Design the gear that passes a servo motor's torque, 14.3 N·m at peak and at up to 3,000 rpm, to the waist of a robot at a 3:1 reduction. Measured from the motor's flange face, its shaft is 22 mm across and 55 mm long, with a shoulder at 8 mm, a 6 mm wide key 22 mm long centred at 22 mm, and an M8 thread in its end; the driven wheel has 78 teeth of module 2 and 20°, is 14 mm wide from 72 to 86 mm, lies 104 mm away axis to axis, and has its teeth thinned by 0.12 mm. The gear works in grease inside a round well 62 mm across and 89 mm deep, must tolerate 0.3 mm of radial distortion and centre error in the pair, and is needed 1,000 times a year.

The ratio and centre distance give 26 teeth of module 2. They start beyond the shaft's end, so the gear is a long hub with its teeth at the far end. The teeth run from 71 to 87 mm, 1 mm past the wheel on each side, and their 56 mm tip circle clears the well by 3 mm.

The tooth force is 14.3 / 0.026 = 550 N, and bending stress about 550 / (14 × 2 × 0.35) = 56 MPa. Wear matters more than strength, so I choose 16MnCr5, hobbed and case-hardened, with the bore ground afterwards. The teeth stay unground. Thinning them by 0.12 mm makes 0.24 mm of backlash with the wheel, worth 0.33 mm of radial room.

The 40 mm hub stops on the shaft's shoulder, and a broached keyway takes the torque. A 29 mm recess from the toothed end reaches to 56 mm, 1 mm past the shaft, so a washer and end screw clamp the hub and not the shaft.

The part in FreeCAD (millimetres):

```python
"""Waist pinion."""

import math
import FreeCAD as App
import Part
from FreeCAD import Vector


def polar(radius, angle):
    return radius * math.cos(math.radians(angle)), radius * math.sin(math.radians(angle))


# DIN 6885 A. It lies on the +x side of its shaft.
KEY_WIDTH = 6
KEY_WAY = 2.8  # in the hub

SHAFT, SHAFT_LENGTH = 22, 55
HUB_FROM = 8  # a keyed hub stops on the shaft's shoulder
GEAR_MODULE, PINION_TEETH, GEAR_WIDTH, GEAR_Z, BACKLASH = 2, 26, 14, 232, 0.12  # each gear is thinned so much: room for 0.33 of quench distortion and centre error
PINION_HUB = 40
PINION_WASHER = (9, 28, 3)  # DIN 440
J1_MOTOR_Z = 318
PINION_END = J1_MOTOR_Z - GEAR_Z + 1
PINION_FROM = PINION_END - GEAR_WIDTH - 2
PINION_FLOOR, PINION_RECESS = SHAFT_LENGTH + 1, PINION_WASHER[1] + 1


def half_tooth(module, pitch, backlash, r):
    """Half the angle that an involute tooth of 20 degrees takes up at radius r."""
    def involute(radius):
        a = math.acos(min(1, pitch * math.cos(math.radians(20)) / radius))
        return math.tan(a) - a

    return math.degrees((math.pi * module / 2 - backlash) / (2 * pitch) + involute(pitch) - involute(r))


def spline(points):
    curve = Part.BSplineCurve()
    curve.interpolate(points)
    return curve.toShape()


def gear_face(teeth, z):
    """The first tooth lies on +x."""
    pitch = GEAR_MODULE * teeth / 2
    root, tip = pitch - 1.25 * GEAR_MODULE, pitch + GEAR_MODULE
    radii = (root, (root + pitch) / 2, pitch, (pitch + tip) / 2, tip)
    halves = [half_tooth(GEAR_MODULE, pitch, BACKLASH, r) for r in radii]
    edges = []
    for k in range(teeth):
        middle = 360 * k / teeth
        rising, falling = [[Vector(*polar(r, middle + way * half), z) for r, half in zip(radii, halves)] for way in (-1, 1)]
        following = Vector(*polar(root, middle + 360 / teeth - halves[0]), z)
        edges += [spline(rising), Part.makeLine(rising[-1], falling[-1]),
                  spline(falling[::-1]), Part.makeLine(falling[0], following)]
    return Part.Face(Part.Wire(edges))


gear = gear_face(PINION_TEETH, PINION_FROM).extrude(Vector(0, 0, PINION_END - PINION_FROM))

# The hub is chamfered at its end and flares out to the gear
hub = PINION_HUB / 2
chamfer = Part.makeCone(hub - 1, hub, 1, Vector(0, 0, HUB_FROM))
barrel = Part.makeCylinder(hub, PINION_FROM - HUB_FROM - 2, Vector(0, 0, HUB_FROM + 1))
flare = Part.makeCone(hub, hub + 1, 1, Vector(0, 0, PINION_FROM - 1))
pinion = gear.multiFuse([chamfer, barrel, flare]).removeSplitter()

bore = Part.makeCylinder(SHAFT / 2, PINION_END - HUB_FROM, Vector(0, 0, HUB_FROM))
recess = Part.makeCylinder(PINION_RECESS / 2, PINION_END - PINION_FLOOR, Vector(0, 0, PINION_FLOOR))
keyway = Part.makeBox(SHAFT / 2 + KEY_WAY, KEY_WIDTH, PINION_FLOOR - HUB_FROM, Vector(0, -KEY_WIDTH / 2, HUB_FROM))
pinion = pinion.cut(bore).cut(recess).cut(keyway).removeSplitter()

result = pinion
Part.show(result)
```
